A shut-off damper on an air conditioner's roof has two long walls, front and rear, and one design should serve as both, 600 a year. With the wall's outer face and the roof as zero and x from the left end, cross walls that carry the 20 kg of blades are spot-welded on at x = 0, 1,565 and 1,615; roof screws of 4.8 mm come at x = 107.5, 807.5 and 1,507.5, 16 mm inside the outer face, and the roof's opening starts 28 mm inside. The nearest blade is 176 mm wide and turns about an axis 93.5 mm inside and 90 mm up. At the rear wall the soft lip on its upper edge reaches 100 mm from that axis and turns away from the wall; at the front wall the upper edge has no lip and turns toward the wall. Only the lip may stand above the frame, where a duct that hangs from the ceiling meets a flat 20 mm rim, closed at the corners; the end walls' own rims stop 6.5 mm inside the outer face.

The blade sets the height. Upright it spans 176 mm, so a 180 mm wall hides it with 2 mm at each end.

I fold the wall from 1.5 mm galvanised steel into a Z. The top turns outward as the 20 mm duct rim, so nothing narrows the airway there. The foot turns inward to 26 mm from the outer face, which keeps it 2 mm back from the roof's opening. Its edge is 111 mm from the blade's axis, so the blade's lower edge, 88 mm from the axis, swings clear of it. Shut, the blade ends 4 mm short of the wall's inner face.

The rim runs 20 mm past each end of the 1,615 mm wall to close the frame's corners. The end walls' rims stop 6.5 mm inside the outer face, and a plain extension that keeps clear of the bend would stop 4.5 mm outside it, which would leave an 11 mm slot at each corner. So both extensions reach inward to 6 mm inside the outer face, 0.5 mm short of the end walls' rims. A 1 mm slit parts them from the wall's ends, so they stay flat while the wall is folded, with brake tools no longer than the wall; sealant closes the narrow gaps that remain. Three 5.3 mm holes in the foot lie symmetrically, so the same piece turned round makes the opposite wall. Laser and press brake do it all, and bare zinc suits the spot welds.

The model, in CadQuery:

```python
"""Damper side.

x = 0 is the middle of its length and z = 0 the middle of its height, 90 above the roof;
y = 0 is the outer face, and y runs inward.
"""

import cadquery as cq

THIN = 1.5  # sheet gauge; the inside bend radius is one thickness
CLEAR = 5.3
DAMPER_X0 = -875
DAMPER_X1 = 740
DAMPER_H = 180
DAMPER_RIM = 20
CORNER_IN = 6  # the end walls' rims start at 6.5
SLIT = 1

length, z = DAMPER_X1 - DAMPER_X0, DAMPER_H / 2

# sheet folded to a Z: the rim on top, the foot below
side = (
    cq.Workplane("YZ")
    .polyline([
        (-DAMPER_RIM, z), (THIN, z), (THIN, THIN - z), (26, THIN - z),
        (26, -z), (0, -z), (0, z - THIN), (-DAMPER_RIM, z - THIN),
    ])
    .close()
    .extrude(length / 2, both=True)
)
for corner, radius in (
    ((0, THIN, z), 2 * THIN),
    ((0, 0, z - THIN), THIN),
    ((0, 0, -z), 2 * THIN),
    ((0, THIN, THIN - z), THIN),
):
    side = side.edges(cq.selectors.NearestToPointSelector(corner)).fillet(radius)

# the rim reaches past both ends
rim = (
    cq.Workplane("XY")
    .box(length + 2 * DAMPER_RIM, DAMPER_RIM - 3 * THIN, THIN, centered=(True, False, False))
    .translate((0, -DAMPER_RIM, z - THIN))
)
side = side.union(rim)

# out there it also reaches inward, past a slit at the wall's end, to close the frame's corners
for x in (-length / 2 - DAMPER_RIM, length / 2 + SLIT):
    tab = (
        cq.Workplane("XY")
        .box(DAMPER_RIM - SLIT, DAMPER_RIM + CORNER_IN, THIN, centered=(False, False, False))
        .translate((x, -DAMPER_RIM, z - THIN))
    )
    side = side.union(tab)

# screw holes in the foot
screws = (
    cq.Workplane("XY", origin=(0, 0, THIN - z))
    .pushPoints([(x, 16) for x in (-700, 0, 700)])
    .circle(CLEAR / 2)
    .extrude(7, both=True)
)
result = side.cut(screws)
```
